Each leg of a 740 kg machine ends at the top in an open square steel tube, 90 mm outside with 9 mm corner radii and a 6 mm wall, and this piece closes it and holds a lifting eye on the tube's axis. Two top rails of the same 90 mm tube butt against two adjoining sides of the leg, their tops level with this piece's top. The eye has an M16 shank 27 mm long under a 35 mm collar; in a bad lift two of the four eyes take everything, 3.6 kN upward each and as much sideways with slings at 45°. Water must not stand in the leg, and 80 pieces are needed a year.

Thread length decides the thickness. A 20 mm plate gives the M16 eye 1.25 diameters of engagement, and the last 7 mm of the shank passes into the hollow leg. Taking half the thread's cylinder as metal in shear, 3.6 kN / (π × 16 × 20 / 2) is about 7 MPa.

The outline copies the tube: 90 mm square with 9 mm corners, so the cap sits flush and can be welded all round, which also keeps water out round its edge. It goes on after the top rails, which cover its seam with the leg on two sides: there the bead joins the cap's top edge to the rails' tops, and on the two open sides it joins the cap to the leg. The tapped hole runs right through into the leg, so the eye stays in, with sealant on its thread. S235 matches the leg and welds readily to it.

The blank is laser cut and tumbled. The central hole is drilled and tapped only after welding, so heat can't distort the thread. The flat top gives the eye's collar a full seat against the sideways pull.

The part in build123d (millimetres):

```python
"""Top cap."""

from collections import namedtuple
from build123d import *

TUBE, TUBE_R = 90, 9
CAP_T = 20  # carries the eye's thread
EYE_M = 16
DOWN = (0, 0, -1)
BASE = (Align.CENTER, Align.CENTER, Align.MIN)
COARSE = {3: 0.5, 4: 0.7, 5: 0.8, 6: 1, 8: 1.25, 12: 1.75, 16: 2}
Holes = namedtuple("Holes", "at along d depth pitch blind sink recess recess_d", defaults=(0, False, 0, 0, 0))


def tapped(m, at, along, depth, blind=False, pitch=None):
    return Holes(at, along, m, depth, pitch or COARSE[m], blind)


TOP_CAP_HOLES = [tapped(EYE_M, [(0, 0, CAP_T)], DOWN, CAP_T)]


def drill(*patterns):
    """Cuts holes into the part being built. Threads are plain, at the major diameter."""
    for h in patterns:
        with Locations(*[Plane(p, z_dir=h.along) for p in h.at]):
            Cylinder(h.d / 2, h.depth, align=BASE, mode=Mode.SUBTRACT)
            if h.blind and h.pitch:
                Cylinder((h.d - h.pitch) / 2, h.depth + 3 * h.pitch, align=BASE, mode=Mode.SUBTRACT)
            if h.recess:
                Cylinder(h.recess_d / 2, h.recess, align=BASE, mode=Mode.SUBTRACT)
            if h.sink:
                Cone(h.sink / 2, h.d / 2, (h.sink - h.d) / 2, align=BASE, mode=Mode.SUBTRACT)


def slab(xs, ys, zs, mode=Mode.ADD):
    """A box between two values of each coordinate, added to the part being built or cut from it."""
    with Locations((sum(xs) / 2, sum(ys) / 2, sum(zs) / 2)):
        Box(abs(xs[1] - xs[0]), abs(ys[1] - ys[0]), abs(zs[1] - zs[0]), mode=mode)


def span(size, middle=0):
    return middle - size / 2, middle + size / 2


xs = span(TUBE)
ys = span(TUBE)
zs = (0, CAP_T)
holes = TOP_CAP_HOLES
corner = TUBE_R

with BuildPart() as piece:
    slab(xs, ys, zs)
    if corner:
        fillet(piece.edges().filter_by(Axis.Z), corner)
    drill(*holes)

result = piece.part
```
